One end of a polishing drum's air chamber, at 0.69 bar, is closed by this disc, which also carries the air valve; heights are from the face where an end plate seats, outward positive. Its aluminium tube measures 30.06 js7, narrows to 29.8 mm above -2 and has a 35 mm shoulder at -14; the joint takes 8 N m and 350 N outward. The 74 mm plate's clamping face at +3.8 traps a rubber lip 3 mm thick, with a bead 1.5 mm wide and 1.5 mm deeper round its 65 mm opening (stretched on from behind), and four M4 screws on a 44 mm circle reach 7.8 mm deep. Midway between two screws, at radius 26.2, stands the valve: M8 x 1 to -9, a 6.3 mm neck above -2, a 10 mm hexagon on the face, and 120 g mm of unbalance to cancel. Yearly need: 3,000.

The disc has to be airtight, light and true to its bore, so it is turned from 6061-T6 bar, then drilled and tapped. Ridge, floor, recess and bore are cut in one chucking.

A 30 H7 bore presses onto the tube up to its shoulder. Because a press fit may leak, a recess 32.2 mm across and 2 mm deep holds an O-ring of 1.5 mm cord, squeezed 20%. A similar recess, 8.7 mm across, seals the valve's neck.

Round the 74 mm rim runs a ridge 1.5 mm high. The lip lies on it, closed to 2.3 mm, and the bead hooks behind it. The ridge's edges are rounded, because the rubber presses on them.

The screw holes are blind: drilled 11.8 mm into a 14 mm web, they leave 2.2 mm of metal. The rim needs less depth, so a 9 mm bevel on the back saves 23 g and helps the rubber opening ride over.

Four blind holes beside the valve, 10.5 mm across and 7.5 mm deep, remove 122 g mm on its side.

The model, in build123d:

```python
"""Valve flange."""

from build123d import *

WELL_D = 75
OPENING_D = 65
BEAD_W = 1.5
BEAD_H = 1.5
SEAT_D = 30
NOSE_D = 29.8
GLAND_W = 1.2
GLAND_H = 2
GLAND_CHAMFER = 0.2
DISC_D, EDGE_R, CORNER_R, CHAMFER = 74, 1, 0.5, 0.5
WEB = 14
BACK_BEVEL = 9
HOLE_CIRCLE, SCREWS = 44, 4  # the valve stands midway between two screws
SCREW_D = 4
TAP_DRILL_D = 3.3
TAP_DEPTH = 10.5
TAP_DRILL_DEPTH = 11.8
BALANCE_D, BALANCE_DEPTH, BALANCE_ANGLES = 10.5, 7.5, (-65, -25, 25, 65)  # offset the valve's mass
SHANK_D = 8
NECK_D = 6.3
RIDGE_D, RIDGE_H = OPENING_D + 2 * BEAD_W, BEAD_H
HUB_GLAND_D, VALVE_GLAND_D = NOSE_D + 2 * GLAND_W, NECK_D + 2 * GLAND_W
VALVE_R = (NOSE_D + WELL_D) / 4  # midway between the tube's nose and the wall of the 75 mm well in the drum's rubber end: room for a pump head 22 across
VALVE_PLACE = Pos(VALVE_R, 0)
SCREW_PLACES = PolarLocations(HOLE_CIRCLE / 2, SCREWS, 180 / SCREWS).locations
BALANCE_PLACES = [Rot(Z=angle) * VALVE_PLACE for angle in BALANCE_ANGLES]


def corners(sketch, *points):
    """The corners of a half section at the given (radius, height)."""
    return [sketch.vertices().sort_by_distance(point)[0] for point in points]


def make_plain_flange():
    """The cap seats on z = 0 and shuts the O-ring's recess; the lip lies on the ridge round the rim."""
    bore, gland, ridge, rim = SEAT_D / 2, HUB_GLAND_D / 2, RIDGE_D / 2, DISC_D / 2
    with BuildPart() as flange:
        with BuildSketch(Plane.XZ) as section:
            Polygon((bore, -WEB), (rim, -WEB), (rim, RIDGE_H), (ridge, RIDGE_H), (ridge, 0),
                    (gland, 0), (gland, -GLAND_H), (bore, -GLAND_H), align=None)
            chamfer(corners(section, (rim, -WEB)), BACK_BEVEL)
            chamfer(corners(section, (bore, -WEB)), CHAMFER)
            chamfer(corners(section, (gland, 0)), GLAND_CHAMFER)
            fillet(corners(section, (rim, RIDGE_H)), EDGE_R)
            fillet(corners(section, (ridge, RIDGE_H), (ridge, 0), (gland, -GLAND_H)), CORNER_R)
        revolve(axis=Axis.Z)
        with Locations(SCREW_PLACES):
            Hole(SCREW_D / 2, TAP_DEPTH)
            Hole(TAP_DRILL_D / 2, TAP_DRILL_DEPTH)
    return flange.part


with BuildPart() as flange:
    add(make_plain_flange())
    with Locations(VALVE_PLACE):
        Hole(SHANK_D / 2)
        CounterSinkHole(VALVE_GLAND_D / 2, VALVE_GLAND_D / 2 + GLAND_CHAMFER, GLAND_H, counter_sink_angle=90)
    with Locations(BALANCE_PLACES):
        Hole(BALANCE_D / 2, BALANCE_DEPTH)

result = flange.part
```
